A robot's last joint and its tool flange are linked by this short part, through which plugs and wires pass, so at least 40 mm must stay open in the middle. The datum is the front face of the joint's output flange, which is 70.9 mm across and 7 mm thick. Ten keyhole slots in it, on a 62 mm circle at ±30° to ±150°, take M3 screws that have to stand in this part. A radial M3 thread at 0°, halfway through its thickness, fixes the angle. The tool flange's seat lies 6 mm beyond the datum, inside a 70 mm bore 3 mm deep, with twelve M2.5 threads on a 62 mm circle at 15° and every 30° on. The outside shouldn't exceed 76 mm. The brake can put 30 N m through the part, and 3,000 a year are needed.

Both neighbours are round and centred on one axis, so the part is a turned ring of 6061-T6, 75 mm outside and 13 mm long. A 71 mm recess, 7 mm deep, takes the joint's flange. On the other side a 69.96 mm spigot enters the tool flange's bore. The rim stops 0.2 mm short of its neighbour, so that the spigot's end does the seating.

The floor between the two is 6 mm thick, two diameters of M3 thread. Twelve countersunk M2.5 screws lie between the ten M3 holes on the same circle, with 3.6 mm of metal from countersink to thread. Their heads sink below the floor, which the joint's flange covers. At 1 kN each and a friction of 0.15 they hold 56 N m, against 30.

The 48 mm bore lets the plugs through. A 3.1 mm radial hole takes the locating screw, and the surface is anodised.

The part in build123d (millimetres):

```python
"""Tool body. The brief's datum, the front face of the joint's flange, lies at z = -60, and the tool flange beyond it, toward -z."""

import math
from collections import namedtuple
from types import SimpleNamespace
from build123d import *

MODULE_SIZES = dict(
    name=("Large", "Small"),
    barrel_d=(118, 77.5),
    neck_d=(116, 76),
    rim_x=(70, 49.5),  # end of the neck
    mate_z=(-70.5, -53),  # rim of the neighbour's neck
    front_z=(-62, -44),
    seam_z=(44, 29.5),
    top_z=(81.5, 60.5),
    blend_r=(5, 4),
    crease=(((-62, -60), (-45, -55), (-20, -43), (8, -37), (32, -44), (50, -58), (62, -72)),
            ((-41, -43), (-30, -39), (-14, -30), (5, -25), (21, -30), (33, -39), (41, -48))),
    # bayonet coupling
    flange_d=(110, 71),
    pilot=(8, 7),
    coupling_pcd=(98, 62),
    coupling_screw=((4, 16), (3, 12)),
    coupling_washer=((8, 1), (6, 0.5)),
    keyhole_d=(9, 7),
    twist=(10, 12),
    rib=(2.4, 1.6),
    rib_rings=((15, 38), (9, 23.5)),
    window_w=(15, 9),
    ring_wall=(2.2, 1.7),
    # cap
    cap_wall=(2.6, 2.1),
    cap_corner=(1.5, 2.5),
    crown=(9, 2.5),  # its height above the shoulder
    facet=((46, 22), (23, 17)),  # where the two sloping flats begin, and their angle
    notch_w=(9.6, 7),
    post_r=(48.5, 30),
    post_angles=((45, 135, 225, 315), (60, 180, 300)),
    # crossed roller bearing, ordered to these sizes and holes
    cross_d=(108, 70),
    race_d=(80, 49),
    cross_z=(-42, -33),
    cross_pilot_d=(40, 24),
    cross_screw=((5, 30), (3, 20)),
    cross_grip=(16, 10),
    web=(6, 5),
    flange_pcd=(62, 38),
    flange_screw=((5, 14), (3, 12)),
    flange_pairs=(4, 3),
    flange_dowel=((6, 16), (3, 10)),
    # strain wave gear, sizes 25 and 14, with the cup's and the wave generator's bores ordered for a hollow shaft
    ratio=(120, 100),
    spline_d=(85, 50),
    spline_w=(10, 6),
    spline_z=(-6, -7.5),
    spline_pcd=(75, 44),
    spline_screw=((4, 16), (3, 12)),
    cup_d=(63.5, 35.6),
    cup_pilot_d=(20, 13),
    cup_pcd=(38, 19),
    cup_screw=((5, 12), (4, 8)),
    gear_screws=(12, 6),
    # motor and its housing
    spigot_d=(90, 56),
    housing_d=(98, 62),
    stator_d=(85, 50),
    stator_bore=(53, 30),
    stack=(18, 10),
    winding=(6, 4),
    rotor_bore=(28, 17),
    shaft_d=(25, 15),
    shaft_bore=(18, 11),
    ball_d=(37, 24),
    ball_w=(7, 5),
    ball_ring_d=(28.8, 17.9),
    ball_lift=(1, 0),  # the large front bearing stands out of its wall, and is locked both ways
    seal_d=(32, 21),
    seal_w=(4, 3),
    housing_z=(40, 23),
    shield_z=(48, 28.5),
    shield_angles=((20, 110, 200, 290), (30, 150, 270)),
    lead_hole=((34, 303), (21.5, 308)),  # radius, angle
    lead_d=(14, 6),
    # cable tube and board
    tube_d=(15, 10),
    tube_ball_d=(21, 15),
    hub_d=(34, 27),
    hub_press=(0.04, 0.03),
    brake_angle=(80, 100),
    brake_pin_length=(8.5, 6),
    clutch_newtons=(420, 90),  # the brake star slips at 2.3 and 0.3 N m, over twice what the loaded arm puts on it
    reader_angle=(190, 193),
    board_d=(105, 68),
    grommet_bore=(4, 2.4),  # a little under the bus wires' bundle
)
SEAM_SLANT = 15
COUPLING_ANGLES = [side * a for side in (1, -1) for a in range(30, 151, 30)]
FIT = 0.04  # play of pilots, taken off the spigot
LEAD_IN = 0.5
CROSS_PROUD = 3  # the outer ring stands out of the shell, and guides the sliding ring
SPIGOT = 4.5  # the motor housing's spigot passes the shell's web, and enters the outer ring this far
STAR_T = 1.5
STAR_LIFT = 1.25  # above the end shield
WASHER_T, CLUTCH_SPRING_H = 0.8, 2
RETAINER_T = 0.9
TUBE_BALL_W = 4
CODE_T = 3
HUB_SHOULDER = 1
BOARD_POST, CAP_POST, BOARD_T = 15, 10, 1.6
BOARD_NOTCH = (6, 20)


class Module(SimpleNamespace):
    """One size of joint module, and the places along its axis that follow from its sizes."""
    __hash__ = object.__hash__

    def __init__(self, column):
        super().__init__(**{size: pair[column] for size, pair in MODULE_SIZES.items()})
        self.offset = self.rim_x - self.mate_z  # 140.5 and 102.5
        self.face_z = self.mate_z - self.pilot
        self.inner_z = (self.front_z - CROSS_PROUD - 1, self.cross_z + 2)
        self.web_z = self.cross_z + self.web
        self.seal_z = self.spline_z + 1
        self.wall_z = self.seal_z + self.seal_w + 0.5 + self.ball_w
        self.ball_z = (self.wall_z - self.ball_w + self.ball_lift, self.housing_z - 2)
        self.stack_z = self.wall_z + 1 + self.winding
        self.o_ring_z = (self.cross_z - SPIGOT / 2, self.inner_z[0] + 5.5)  # on the spigot, and round the cable tube
        self.wire_way = (self.board_d / 2 - BOARD_NOTCH[0], self.seal_z)  # the flat on the motor housing: its x, and where it starts
        self.star_z = self.shield_z + STAR_LIFT
        self.star_r = self.shaft_d / 2 + 10.5
        self.washer_z = (self.star_z - CLUTCH_SPRING_H - 2 * WASHER_T, self.star_z - WASHER_T, self.star_z + STAR_T)
        self.washer_d = self.seal_d - 2
        self.cam_z = self.spline_z - self.spline_w
        self.retainer_z = (self.washer_z[2] + WASHER_T, self.cam_z - RETAINER_T)  # behind the brake, and ahead of the wave generator
        self.shaft_z = (self.cam_z - 2.2, self.retainer_z[0] + 3.15)
        self.code_z = (self.shaft_z[1] + 0.4, self.shaft_z[1] + 0.7 + TUBE_BALL_W)  # the two encoder tracks face each other
        self.end_d = self.shaft_d - 1
        self.flats = self.end_d - 1
        self.mouth_d = self.end_d + 4
        self.code_d = self.shaft_d + 9
        self.board_z = self.shield_z + BOARD_POST
        self.tube_z = (self.face_z + HUB_SHOULDER, self.code_z[1] + CODE_T)
        self.boss_z = self.board_z + BOARD_T + CAP_POST
        self.seam = Plane((0, 0, self.seam_z), (1, 0, 0), (0, 0, 1)).rotated((0, -SEAM_SLANT, 0))
        self.neck = Plane((self.rim_x - self.pilot, 0, 0), (0, 0, 1), (1, 0, 0))
        self.output = Plane.XY.offset(self.face_z)


SMALL = Module(1)
TOOL_D = 75
TOOL_SEAM_Z = -63
TOOL_SEAT_Z = -66
TOOL_PILOT_D = 70
TOOL_MOUTH_D = 48
PITCH = {2: 0.4, 2.5: 0.45, 3: 0.5, 4: 0.7, 5: 0.8, 6: 1, 8: 1.25}
CLEARANCE = {2.5: 2.9, 3: 3.4, 4: 4.5, 5: 5.5, 6: 6.6}
DOWN = (Align.CENTER, Align.CENTER, Align.MAX)


def polar(r, angle):
    return r * math.cos(math.radians(angle)), r * math.sin(math.radians(angle))


def circle_of(pcd, count, first=0):
    return [polar(pcd / 2, first + 360 * k / count) for k in range(count)]


def section(*corners):
    """Half section of a round piece from corners (diameter, z) or (diameter, z, chamfer); a bare number between two is an arc's radius."""
    points = [c for c in corners if isinstance(c, tuple)]
    with BuildSketch(Plane.XZ) as half:
        with BuildLine():
            last, radius = points[-1], None
            for corner in corners:
                if not isinstance(corner, tuple):
                    radius = corner
                    continue
                ends = (last[0] / 2, last[1]), (corner[0] / 2, corner[1])
                RadiusArc(*ends, radius) if radius else Line(*ends)
                last, radius = corner, None
        make_face()
        for d, z, size in (c for c in points if len(c) == 3):
            chamfer(half.vertices().sort_by_distance((d / 2, z, 0))[0], size)
    return half.sketch


Holes = namedtuple("Holes", "face spots d depth kind sink", defaults=("plain", ()))


def drilled_depth(holes):
    return holes.depth + 2 * PITCH[holes.d] if holes.kind == "tapped" else holes.depth


def drill(*patterns):
    """Cuts hole patterns into the piece that is being built."""
    for holes in patterns:
        with Locations(*(holes.face.location * Pos(*spot) for spot in holes.spots)):
            Cylinder(holes.d / 2, holes.depth, align=DOWN, mode=Mode.SUBTRACT)
            if holes.kind == "tapped":
                Cylinder((holes.d - PITCH[holes.d]) / 2, drilled_depth(holes), align=DOWN, mode=Mode.SUBTRACT)
            if len(holes.sink) == 2:
                Cylinder(holes.sink[0] / 2, holes.sink[1], align=DOWN, mode=Mode.SUBTRACT)
            elif holes.sink:
                Cone(0, holes.sink[0] / 2, holes.sink[0] / 2, align=DOWN, mode=Mode.SUBTRACT)


def coupling_spots(m):
    return [polar(m.coupling_pcd / 2, a) for a in COUPLING_ANGLES]


def locating_face(m, seat, d):
    """Where the radial locating screw meets the diameter d."""
    return Plane(seat.from_local_coords((d / 2, 0, m.pilot / 2)), seat.z_dir, seat.x_dir)


def locating_hole(m, seat, d):
    return Holes(locating_face(m, seat, d + 1), [(0, 0)], 3.1, (d + 1 - m.flange_d) / 2 + 0.5, sink=(6, 0.8))


TOOL_SPOTS = circle_of(SMALL.coupling_pcd, 12, 15)
TOOL_BODY_HOLES = (Holes(SMALL.output, coupling_spots(SMALL), 3, SMALL.face_z - TOOL_SEAT_Z, "threaded"),
                   Holes(SMALL.output, TOOL_SPOTS, CLEARANCE[2.5], SMALL.face_z - TOOL_SEAT_Z, sink=(6,)))


def tool_body_section():
    spigot = TOOL_PILOT_D - FIT
    return section((TOOL_MOUTH_D, TOOL_SEAT_Z, LEAD_IN), (spigot, TOOL_SEAT_Z, LEAD_IN), (spigot, TOOL_SEAM_Z + 0.2), (TOOL_D, TOOL_SEAM_Z + 0.2, 0.3), (TOOL_D, SMALL.mate_z),
                   (SMALL.flange_d, SMALL.mate_z, LEAD_IN), (SMALL.flange_d, SMALL.face_z), (TOOL_MOUTH_D, SMALL.face_z, LEAD_IN))


with BuildPart() as body:
    revolve(tool_body_section())
    drill(*TOOL_BODY_HOLES, locating_hole(SMALL, SMALL.output, TOOL_D))

result = body.part
```
